Two wheel arms of a field robot pivot side by side between an upper and a lower bracket on each side rail. This is the upper bracket; we need 60 a year.

Datum: midway between the pivots, x outward, y along the rail.
- Pivot pins: 25 mm, at x = 0, y = ±65.
- Rail: the edge of its top flange is at x = -95. The flange lies 5 to 10 mm above the bracket's underside.
- A 60 x 40 tube at the datum ties the two brackets together.
- Bush flanges, 42 mm across, run on the underside around each pin.
- Each arm's clamp bolt needs an 18 mm socket, 26 mm across its outside, from above. It moves on a 215 mm radius about its pivot, from x = -65, y = ±270 to x = 29, y = ±278.

Each pin pushes with up to 27 kN along y. The wheels' weight presses the two pins toward each other; the drive pushes both the same way. The arms swing outward by up to 25 degrees, and the weight's push turns with them, partly toward the rail.

Two pins need firm, aligned holes, and two moving bolts need open air above them.

A 10 mm S235 plate, laser-cut, does both. Its top comes flush with the rail's flange. Bearing pressure in a hole is 27,000 / (25 x 10) = 108 MPa. Both holes are in one plate, so while the arms lie along the rail, the push from the wheels' weight balances between them and doesn't load the weld. Swung out, both arms also press the plate against the rail, with at most 2 x 27 x sin 25° = 23 kN. On the flange's edge, 564 x 5 mm, that is 8 MPa.

The plate is 564 mm long where it is welded to the rail, to spread what the drive adds. It narrows outward, and its edge passes 16 mm from the nearest clamp bolt's axis, where the socket needs 13. Outside each pin 31 mm of plate remains, which also covers the bush's flange. The free corners are rounded to 40 mm.

The pivot holes are reamed in line with the lower bracket after welding, because weld shrinkage would otherwise tilt the pins. The program shows them finished; the laser cuts them at 23 mm, and after welding a core drill, guided in line through both brackets, opens them to 24.7 mm, which leaves 0.3 mm for the reamer.

CAD program (OpenSCAD, mm):

```openscad
// Upper plate.

$fn = 96;

TRACK = 1200;
WHEELBASE = 1530;
ARM_REACH = 700;  // pivot to steering axis
PIVOT_Y = WHEELBASE / 2 - ARM_REACH;
RAIL_X = 450;
RAIL_W = 55;
PLATE_T = 10;
UPPER_PLATE = [[RAIL_X + RAIL_W, 282], [552, 222], [605, 184], [644, 135]];  // half outline
PIN_D = 25;
SIDES = [-1, 1];

radius = 40;
ARC_STEPS = 12;

function unit(v) = v / norm(v);

// An outline from its half, mirrored in the second coordinate.
function mirrored(half) =
    concat(half, [for (i = [len(half) - 1 : -1 : 0]) [half[i][0], -half[i][1]]]);

// The arc that rounds corner p between its neighbours a and b.
function fillet(a, p, b, r) =
    let (
        u = unit(a - p),
        v = unit(b - p),
        w = unit(u + v),
        h = acos(u * v) / 2,
        c = p + w * r / sin(h),
        middle = atan2(-w[1], -w[0]),
        sweep = sign(cross(u, v)) * (90 - h)
    )
    [for (i = [0 : ARC_STEPS])
        let (t = middle + sweep * (1 - 2 * i / ARC_STEPS))
        c + r * [cos(t), sin(t)]];

// The outline with every corner rounded but the first and last, at the rail.
module outline(points, r) {
    last = len(points) - 1;
    polygon(concat(
        [points[0]],
        [for (i = [1 : last - 1])
            each fillet(points[i - 1], points[i], points[i + 1], r)],
        [points[last]]
    ));
}

// Holes along z, each centred on its point.
module holes(d, points, length = 40) {
    for (p = points)
        translate([p[0], p[1], 0])
            cylinder(d = d, h = length, center = true);
}

difference() {
    linear_extrude(PLATE_T)
        outline(mirrored([for (p = UPPER_PLATE) [p[0] - TRACK / 2, p[1]]]), radius);
    holes(PIN_D, [for (s = SIDES) [0, s * PIVOT_Y]]);
}
```
